A track sprocket is built as a sandwich: a toothed plastic star between two discs. This part is the disc next to the hub, and it carries the belt beside the drive lugs.

- The track has 72 mm pitch and runs nine links to a turn. Its cords lie 5.5 mm above its inner face.
- The hub has a 49.9 mm pilot and a 7.8 mm flange. Six M8 x 20 screws come through the flange on a 74 mm circle, the first at 30 degrees.
- Nine M8 x 60 screws come from the star's side on a 124 mm circle, the first at 20 degrees, in line with the teeth. They pass 47.7 mm of other parts first.
- Lugs rub along the star-side face at its edge.
- Mud packs into the pockets between the teeth, from 67 mm radius outward, and must get out.
- Peak torque 170 Nm.
- 200 a year.

The belt fixes the diameter. Nine links make a cord circle of 9 x 72 / π = 206.3 mm, and taking off 5.5 mm each side leaves 195.3 mm.

I cut the disc by laser from 12.7 mm 6061 plate and paint it. The thickness comes from the screws. Both sets reach a little over 12 mm into the disc, about one and a half diameters of thread in aluminium, without coming out on the far side. All fifteen holes are tapped, so no nuts crowd the sprocket. At peak, each hub screw's share is 170 / 0.037 / 6 = 770 N, and each star screw's 305 N.

Nine 20 mm holes on a 150 mm circle lie midway between the teeth, where the mud packs, and leave 12.6 mm of rim outside them. The star-side edge has a 1.5 mm chamfer, so a lug slides in without being cut. The 50.2 mm bore slips over the pilot.

The part in OpenSCAD (millimetres):

```openscad
// Inner rim.

$fn = 192;

HEAVY_PLATE = 12.7;
TRACK_PITCH = 72;
CARCASS = 11;
TEETH = 9;
PITCH_R = TEETH * TRACK_PITCH / (2 * PI);
END_D = round((2 * PITCH_R - CARCASS) * 10) / 10;
RIM_THICK = HEAVY_PLATE;
GUIDE_EASE = 1.5;
SPROCKET_PILOT = 50;
SPROCKET_CIRCLE = 74;
STAR_CIRCLE = 124;
MUD_HOLE = 20;
MUD_CIRCLE = 150;
eps = 0.01;

// Puts its children on the points of a bolt circle.
module ring_of(diameter, count, start = 0) {
    for (k = [0 : count - 1])
        rotate([0, 0, start + 360 * k / count])
            translate([diameter / 2, 0, 0])
                children();
}

// A round cutter through a plate that stands on z = 0.
module peg(diameter, depth) {
    translate([0, 0, -eps])
        cylinder(h = depth + 2 * eps, d = diameter);
}

// Carries the belt beside the drive lugs, and guides them with its upper face.
module sprocket_rim() {
    bore_r = SPROCKET_PILOT / 2 + 0.1;
    end_r = END_D / 2;
    rotate_extrude()
        polygon([
            [bore_r, 0],
            [end_r, 0],
            [end_r, RIM_THICK - GUIDE_EASE],
            [end_r - GUIDE_EASE, RIM_THICK],
            [bore_r, RIM_THICK]
        ]);
}

difference() {
    sprocket_rim();
    // sprocket bolts
    ring_of(SPROCKET_CIRCLE, 6, 30) peg(8, RIM_THICK);
    // star screws
    ring_of(STAR_CIRCLE, TEETH, 180 / TEETH) peg(8, RIM_THICK);
    // mud holes
    ring_of(MUD_CIRCLE, TEETH) peg(MUD_HOLE, RIM_THICK);
}
```
